- Ballast for an underwater survey vehicle. Site staff add or remove pieces to suit the water's density, and shift them fore and aft to level the vehicle.
- Eight per vehicle, 24 a year: three stacked at the bow, five at the stern.
- Together they must offset the 36 kg of lift that separates sea water from fresh. One step should be no more than 6 kg in water.
- Each stack hangs under a level plate on two M12 screws, 180 mm apart across the vehicle, with 37 mm washers.
- Fore-and-aft adjustment: at least 30 mm each way from the screws' line.
- Room: 270 mm across at the bow. At the stern, nothing may reach more than 160 mm ahead of the screws at any setting, and the pieces go in through a hatch 300 mm long and 344 mm wide, where two stringers leave 303 mm clear across.
- Flooded, in sea water.

Weight in water is what counts, so density decides the material. A steel plate of 240 x 250 x 12.7 mm has a volume of 0.73 L and weighs 0.73 x (7.85 - 1.025) = 5.0 kg in water. Eight give 40 kg, against the 36 kg required. The same plate in aluminium would give 1.2 kg.

Two slots, 13.5 mm wide and 180 mm apart, run fore and aft. They let the plate slide 35 mm each way once the screws are slack, without taking the stack down. To add or remove a plate, both screws must come out, and nothing else holds the stack: the five at the stern weigh 29 kg in air, the three at the bow 17 kg. So a jack goes with the vehicle, and carries either stack from below, at the stern through the hatch, before its screws are undone. It reaches 1.5 m, because on the stand the stacks hang from plates 1.48 m above the floor. Its head and post are 120 mm wide and stand between the washers, which leave 180 - 37 = 143 mm, so the screws come out past them. At the stern the stack is first slid to the middle of its slots, where it has 30 mm to spare at each end of the hatch. Fully forward, the plate's edge stands 120 + 35 = 155 mm ahead of the screws, inside the 160 mm allowed. The 250 mm width leaves 10 mm a side at the bow.

S235 plate is laser-cut in one operation, slots included, and zinc plated against rust. The corners have 15 mm radii, which helps when the stack is raised through the hatch on the jack.

CAD program (build123d, mm):

```python
"""Trim plate. Their number sets the lift, and sliding them under their screws sets the pitch.
A jack carries the stack before its screws are undone."""

from build123d import *

PLATE = 12.7
TRIM_L = 240
TRIM_W = 250
TRIM_SLIDE = 35
TRIM_SCREW_Y = 90
METRIC = {3: (0.5, 3.4, 5.5, 2.5), 4: (0.7, 4.5, 7, 3), 5: (0.8, 5.5, 8.5, 4), 6: (1, 6.6, 10, 5), 8: (1.25, 9, 13, 6),
          10: (1.5, 11, 16, 8), 12: (1.75, 13.5, 18, 10), 16: (2, 17.5, 24, 14), 20: (2.5, 22, 30, 17)}
CUT = Mode.SUBTRACT

with BuildPart() as plate:
    with BuildSketch():
        RectangleRounded(TRIM_L, TRIM_W, 15)
        with GridLocations(0, 2 * TRIM_SCREW_Y, 1, 2):
            SlotCenterToCenter(2 * TRIM_SLIDE, METRIC[12][1], mode=CUT)
    extrude(amount=-PLATE)

result = plate.part
```
